This is the frame that spreads four suction cups over a flat panel, at the bottom of a hand-guided lifter. All positions are from its centre.

- It hangs on four M10 bolts on a 90 mm circle, at 0°, 90°, 180° and 270°, under a 116 mm round block. A valve up to 28 mm across hangs through the middle.
- Cups at ±116, ±270 mm, each on an M20 sleeve with a 30 mm collar below and a nut above. The threads of sleeves and valves leave up to 13 mm for this part's thickness, the M10 bolts with their locknuts only 11 mm.
- Each cup can be shifted 30 mm in or out along its diagonal.
- At two opposite cups, a valve with an M16 neck stands 32 mm inboard and moves with the cup.
- Load 75 kg. On an uneven panel two opposite cups may carry it all, 368 N each.
- The lifter's air cylinder balances this weight, but the operator starts and stops its mass by hand. 120 a year.

Four points on two diagonals suggest a flat cross, laser-cut from 10 mm aluminium. The same plate in steel would be almost three times the mass for the operator to start and stop.

The arms are 44 mm wide and leave a round hub of 75 mm radius. With 368 N at a cup shifted out to 324 mm, the moment at the hub's edge is 368 × 249 = 92 N·m, which gives 125 MPa. That is fair for 6061-T6. Radii of 30 mm ease the four corners on the wide sides between the arms. The four on the narrow sides have radii of 10 mm, as there is room for no more than 12.5 mm between the arms. They lie right where the arms carry those 125 MPa. A sharp corner can double that to 250 MPa, about the metal's yield, and start a crack that drops the panel. With the 10 mm radius the peak is about 1.4 times the 125 MPa, or 175 MPa.

Each arm has a 20.5 mm slot for the M20 sleeve, 125 mm long. It lets a cup move about 35 mm outward and 40 mm inward with the valve's neck in the same slot. All four slots are alike, so either pair of cups can take the valves. A 34 mm centre hole passes the hanging valve.

The model, in CadQuery:

```python
"""Carrier."""

import math
import cadquery as cq

CLEAR = {4: 4.5, 5: 5.5, 6: 6.6, 8: 9, 10: 11, 12: 13.5, 16: 17.5}
TOOL_PCD = 90
CARRIER_T, CARRIER_HUB, CARRIER_ARM, CARRIER_PAST, CARRIER_FILLET, CARRIER_HOLE, SLOT_L, SLOT_W = 10, 75, 44, 58, 30, 34, 90, 20.5
CUP_AT = cq.Vector(116, 270)
LANDING_SLOT = 35
NARROW_FILLET = 10  # on the narrow sides between the arms, where up to 12.5 fits


def square(half):
    return [(half, half), (-half, half), (-half, -half), (half, -half)]


CUPS = [cq.Vector(u * CUP_AT.x, v * CUP_AT.y) for u, v in square(1)]

slant = math.degrees(math.atan2(CUP_AT.y, CUP_AT.x))

part = cq.Workplane("XY").circle(CARRIER_HUB).extrude(CARRIER_T)
for turn in (slant, -slant):
    arm = (
        cq.Workplane("XY")
        .slot2D(2 * (CUP_AT.Length + CARRIER_PAST), CARRIER_ARM, turn)
        .extrude(CARRIER_T)
    )
    part = part.union(arm)

# the corners where the arms leave the hub
part = (
    part.edges("|Z")
    .filter(lambda e: abs(e.Center().x) > CARRIER_ARM / 2 and CARRIER_ARM / 2 < abs(e.Center().y) < CARRIER_HUB)
    .fillet(CARRIER_FILLET)
)
part = (
    part.edges("|Z")
    .filter(lambda e: abs(e.Center().x) < CARRIER_ARM / 2)
    .fillet(NARROW_FILLET)
)

for cup in CUPS:
    middle = cup - cup.normalized() * (LANDING_SLOT / 2)
    slot = (
        cq.Workplane("XY")
        .center(middle.x, middle.y)
        .slot2D(SLOT_L + LANDING_SLOT, SLOT_W, slant if cup.x * cup.y > 0 else -slant)
        .extrude(CARRIER_T)
    )
    part = part.cut(slot)

result = (
    part.faces(">Z")
    .workplane(origin=(0, 0, 0))
    .hole(CARRIER_HOLE)
    .faces(">Z")
    .workplane(origin=(0, 0, 0))
    .polarArray(TOOL_PCD / 2, 0, 360, 4)
    .hole(CLEAR[10])
)
```
